A robot's wrist swings in a fork; a reducer carries one side, and this piece is the pivot on the other, loaded with up to 0.75 kN across its axis. Measured outward from the wrist's centre, the wrist body ends at 43 mm with a 46 mm bore and six M3 threads on a 53 mm circle, and the fork's 60 × 78 × 10 ball bearing lies from 47.5 to 57.5 mm. Through the pivot runs a drive shaft on two 10 × 22 × 6 bearings, at 22 to 28 and 53.5 to 59.5 mm, with a 14 × 20 × 3 seal at 30 to 33 mm that keeps the wrist's grease from a belt pulley, which begins at 63 mm; 200 a year.

Pivot and shaft holder share one axis, so I make them one turned piece, 37.5 mm long. The load is light for a 60 mm journal, and aluminium 6061 keeps weight off the end of the arm.

A 45.9 mm spigot enters the wrist's bore. Its 0.1 mm of play lets the pivot settle in line with the reducer opposite before the screws are tightened. An O-ring groove in the spigot keeps the grease in. The journal is 60.02 mm, a light press for the inner ring, and a 65 mm lip stops the bearing on the outside.

Inside, each end is bored 22.02 mm for a shaft bearing. The seal sits in a 20 mm bore against a shoulder 8 mm from the inner end. Six 3.4 mm holes run lengthwise through the journal, so the M3 screws are reached from outside and their heads stay short of the pulley.

The model, in FreeCAD:

```python
"""Trunnion. Its inner end is z = 0, 22 mm from the wrist's centre, and z points outward."""

import math
import FreeCAD as App
import Part
from FreeCAD import Vector

WIDE_PILOT_PLAY = 0.1
BEARING_PLAY = 0.02
CLEAR = {3: 3.4, 4: 4.5, 5: 5.5, 6: 6.6, 8: 9}


def polar(r, degrees):
    return r * math.cos(math.radians(degrees)), r * math.sin(math.radians(degrees))


def bolt_circle(d, count, start=0):
    return [polar(d / 2, start + 360 * k / count) for k in range(count)]


def turned_solid(section):
    """A solid of revolution about z from its (radius, z) outline."""
    points = [Vector(r, 0, z) for r, z in section]
    face = Part.Face(Part.makePolygon(points + points[:1]))
    return face.revolve(Vector(0, 0, 0), Vector(0, 0, 1), 360)


def contour(steps, inner, lead):
    """(radius, z) along the outside or the bore, with a chamfer on each edge that stands out."""
    sign = -1 if inner else 1
    line, z0 = [], 0
    for k, (d, z1) in enumerate(steps):
        r, ends = d / 2, []
        for z, inward, i in ((z0, 1, k - 1), (z1, -1, k + 1)):
            stands_out = i in (-1, len(steps)) or sign * (d - steps[i][0]) > 2.5 * lead
            ends.append([(r - sign * lead, z), (r, z + inward * lead)] if stands_out else [(r, z)])
        line += ends[0] + ends[1][::-1]
        z0 = z1
    return line


BEARING_J5 = (60, 78, 10)
SHAFT_BEARING = (10, 22, 6)
WRIST_SEAL = (14, 20, 3)
WRIST_HALF = 43
J5_BEARING_SEAT = -47.5  # the fork bearing's inner side, from the wrist's centre; outward is negative in this one size
GEAR_ROOM = 46
TRUNNION_SCREWS = bolt_circle(53, 6)
GEAR_BEARING = 22
END_FLOAT, SEAL_SHOULDER = 0.1, 8
CAP_O_RING = (45, 1.5)  # of another piece; only its cord is used here, and this groove takes a 43 x 1.5 ring
TRUNNION_GROOVE = 17


def bearing_bores(length):
    _, outside, width = SHAFT_BEARING
    return [(outside + BEARING_PLAY, width), (WRIST_SEAL[1] - 2, SEAL_SHOULDER), (WRIST_SEAL[1], length - width - END_FLOAT), (outside + BEARING_PLAY, length)]


def ring_groove(bore, middle):
    d, z, width = bore - 1.6 * CAP_O_RING[1], middle - 1, 2
    ring = Part.makeCylinder(bore / 2 + 1, width, Vector(0, 0, z))
    return ring.cut(Part.makeCylinder(d / 2, width, Vector(0, 0, z)))


TRUNNION_SEAT, TRUNNION_LIP = WRIST_HALF - GEAR_BEARING, BEARING_J5[2] - J5_BEARING_SEAT - GEAR_BEARING
length = TRUNNION_LIP + 2
outside = contour(
    [(28, 13), (GEAR_ROOM - WIDE_PILOT_PLAY, TRUNNION_SEAT), (BEARING_J5[0] + 0.02, TRUNNION_LIP), (65, length)],
    inner=False,
    lead=0.3,
)
bore = contour(bearing_bores(length), inner=True, lead=0.3)
piece = turned_solid(outside + bore[::-1])

# screw holes
holes = [Part.makeCylinder(CLEAR[3] / 2, length - TRUNNION_SEAT, Vector(x, y, TRUNNION_SEAT)) for x, y in TRUNNION_SCREWS]

result = piece.cut([ring_groove(GEAR_ROOM, TRUNNION_GROOVE)] + holes)
Part.show(result)
```
